Design the body of a battery lamp for divers. Two go on each housing, 20 a year.

Datum: the lamp's axis, and the swivel axis that crosses it.

- Front: a PVC disc of 90 mm diameter seats 70 mm ahead, with a 77.4 mm spigot 7 mm long. A 3 mm dowel, 41.9 mm above the axis, clocks it and goes 3 mm into the tube.
- Rear: a cap seats 43 mm behind. Its two O-rings lie within the first 11 mm and want an 82 mm bore; its M80 x 1.5 thread lies 15 to 26 mm in. The rings must not cross a thread.
- Top: a PVC post's foot, 47 x 12 mm with corners of 3 mm radius, has its underside 43 mm above the axis, from 26 mm ahead to 21 behind.
- A PVC switch boss, 13 mm behind and 20 degrees to the left of the top, has its underside 43.5 mm from the axis. Its outline is a 16 mm hub and two 8 mm rounds, one 10.5 mm straight ahead of the hub's centre and one 10.5 mm to its left, joined by tangents to the hub and by an arc of 14.5 mm radius about its centre.

Inside, a battery carrier of 77 mm diameter slides in from the rear. Sea water presses with 0.6 MPa, and no hole may pierce the wall.

PVC pressure pipe of 90 x 6.7 mm has the right outside, and the PVC fittings cement to it. Its wall can reach 7.6 mm, so it is bored right through to 77.5 mm, which also clears the carrier. It is turned to 113 mm length, then milled for the seats.

At the rear, the plain 82 mm bore comes first and the M80 thread lies behind it. The rings stop before they reach the thread.

The seats for post and boss are shallow pockets, 2 and 1.5 mm deep, shaped to each foot. They locate the pieces without piercing the wall. A blind hole in the front face takes the dowel.

The plain wall of 6.25 mm sees 0.6 · 90 / (2 · 6.25) = 4.3 MPa. The thinnest wall over the air space is at the thread's relief under the post's seat, 43 - 40.2 = 2.8 mm. There it is 0.6 · 43 / 2.8 = 9.2 MPa, without counting the cemented foot on top.

CAD program (build123d, mm):

```python
"""Pod tube. The origin is where the lamp's axis and the swivel axis cross; X points right, Y up and Z aft."""

from math import asin, cos, degrees, radians, sin
from build123d import *

CEMENT = 0.1  # play across a solvent-cemented seat
BOND = CEMENT / 2
EDGE = 0.5  # lead-in chamfer
DOWEL = 3
DOWEL_IN = 3
DOWEL_ROOM = 0.2
DOWEL_HOLE = DOWEL + CEMENT
POD_D = 90
POD_WALL = 6.7
POD_FRONT = -70
POD_REAR = 43
POD_BORE, POD_DOWEL_Y = 77.5, 41.9
CAP_THREAD = 80
CAP_PITCH = 1.5
CAP_THREAD_Z = -15
CAP_THREAD_L = 11
CAP_SEAL = 82
POD_THREAD = (POD_REAR + CAP_THREAD_Z - CAP_THREAD_L, POD_REAR + CAP_THREAD_Z)
POD_OUTSIDE = [(POD_D - 0.6, POD_FRONT), (POD_D, POD_FRONT + 0.3), (POD_D, POD_REAR - 1), (POD_D - 2, POD_REAR)]
POD_INSIDE = [(POD_BORE + 1, POD_FRONT), (POD_BORE, POD_FRONT + EDGE), (POD_BORE, POD_THREAD[0] - 5), (CAP_THREAD - CAP_PITCH, POD_THREAD[0] - 3), (CAP_THREAD - CAP_PITCH, POD_THREAD[1]),
              (CAP_SEAL, POD_THREAD[1] + 1.5), (CAP_SEAL, POD_REAR - 1.7), (CAP_SEAL + 1.2, POD_REAR)]
POD_RELIEF = (CAP_THREAD + 0.4, POD_THREAD[0] - 3, POD_THREAD[0])
POST_T = 12
POST_FRONT = -26
POST_FOOT = 43
POST_FOOT_END = 21
POST_EDGE = 3
SWITCH_ANGLE = -20
SWITCH_Z = 13
SWITCH_SWING = 90
SWITCH_BOSS_D = 16
SWITCH_SEAT = 43.5
DETENT_R = 10.5
DETENT_LAND = 8
DIMPLES = [(DETENT_R * cos(radians(SWITCH_SWING / 2)), side * DETENT_R * sin(radians(SWITCH_SWING / 2))) for side in (1, -1)]


def outline(points, plane=Plane.XY):
    """A face through points (u, v) or (u, v, corner radius)."""
    with BuildSketch(plane) as sketch:
        with BuildLine():
            Polyline([p[:2] for p in points], close=True)
        make_face()
        for u, v, r in (p for p in points if len(p) > 2):
            fillet(sketch.vertices().sort_by_distance((u, v, 0))[0], r)
    return sketch.sketch


def half_section(outside, inside=None):
    """The face that a turned piece is revolved from; without an inside it reaches the axis."""
    inside = inside or [(0, outside[0][1]), (0, outside[-1][1])]
    return outline([(d / 2, *rest) for d, *rest in outside + inside[::-1]], Plane.XZ)


def bore(d, start, end, plane=Plane.XY, at=((0, 0),)):
    """Flat-bottomed holes along the plane's normal."""
    with BuildSketch(plane.offset(start)) as holes:
        with Locations(*at):
            Circle(d / 2)
    extrude(holes.sketch, amount=end - start, mode=Mode.SUBTRACT)


def dowel_hole(mouth, length):
    """A blind drilled hole for so much of a dowel, which goes down from the plane mouth."""
    depth = length + DOWEL_ROOM
    contour = [(0, -depth - 0.3 * DOWEL_HOLE), (DOWEL_HOLE, -depth), (DOWEL_HOLE, 1), (0, 1)]
    revolve(mouth.location * outline([(d / 2, z) for d, z in contour], Plane.XZ), Axis(mouth.origin, mouth.z_dir), mode=Mode.SUBTRACT)


def radial(angle, z):
    """A plane on a pipe's axis that looks outward, so many degrees from the top; its X points forward."""
    return Plane((0, 0, z), x_dir=(0, 0, -1), z_dir=(sin(radians(angle)), cos(radians(angle)), 0))


def upward(y, z=0, x=0):
    return Plane((x, y, z), x_dir=(0, 0, 1), z_dir=(0, 1, 0))


def forward(z, x=0, y=0):
    return Plane((x, y, z), x_dir=(-1, 0, 0), z_dir=(0, 0, -1))


def foot_seat():
    """The housing for the post's foot, as seen from above: X aft."""
    w, r = POST_T / 2 + BOND, POST_EDGE + BOND
    return outline([(POST_FRONT - BOND, -w, r), (POST_FOOT_END + BOND, -w, r), (POST_FOOT_END + BOND, w, r), (POST_FRONT - BOND, w, r)])


def switch_boss_outline(play=0):
    """The switch boss's hub and the quadrant beside it, which lies about the X axis."""
    def polar(radius, angle):
        return Vector(radius * cos(radians(angle)), radius * sin(radians(angle)))

    hub, land = SWITCH_BOSS_D / 2 + play, DETENT_LAND / 2 + play
    flank = SWITCH_SWING / 2 + 90 - degrees(asin((hub - land) / DETENT_R))
    a, b, c = polar(hub, flank), Vector(DIMPLES[0]) + polar(land, flank), polar(DETENT_R + land, SWITCH_SWING / 2)
    with BuildSketch() as sketch:
        with BuildLine():
            ThreePointArc(a, (-hub, 0), (a.X, -a.Y))
            ThreePointArc(c, (DETENT_R + land, 0), (c.X, -c.Y))
            for side in (1, -1):
                Line((a.X, side * a.Y), (b.X, side * b.Y))
                RadiusArc((b.X, side * b.Y), (c.X, side * c.Y), side * land)
        make_face()
    return sketch.sketch


with BuildPart() as tube:
    revolve(half_section(POD_OUTSIDE, POD_INSIDE), Axis.Z)
    bore(CAP_THREAD, POD_THREAD[0], POD_REAR)
    bore(*POD_RELIEF)
    extrude(upward(POST_FOOT).location * foot_seat(), dir=(0, 1, 0), amount=POD_WALL, mode=Mode.SUBTRACT)
    seat = radial(SWITCH_ANGLE, SWITCH_Z).offset(SWITCH_SEAT)
    extrude(seat.location * Rot(0, 0, SWITCH_SWING / 2) * switch_boss_outline(BOND), dir=seat.z_dir, amount=POD_WALL, mode=Mode.SUBTRACT)
    dowel_hole(forward(POD_FRONT, y=POD_DOWEL_Y), DOWEL_IN)

result = tube.part
```
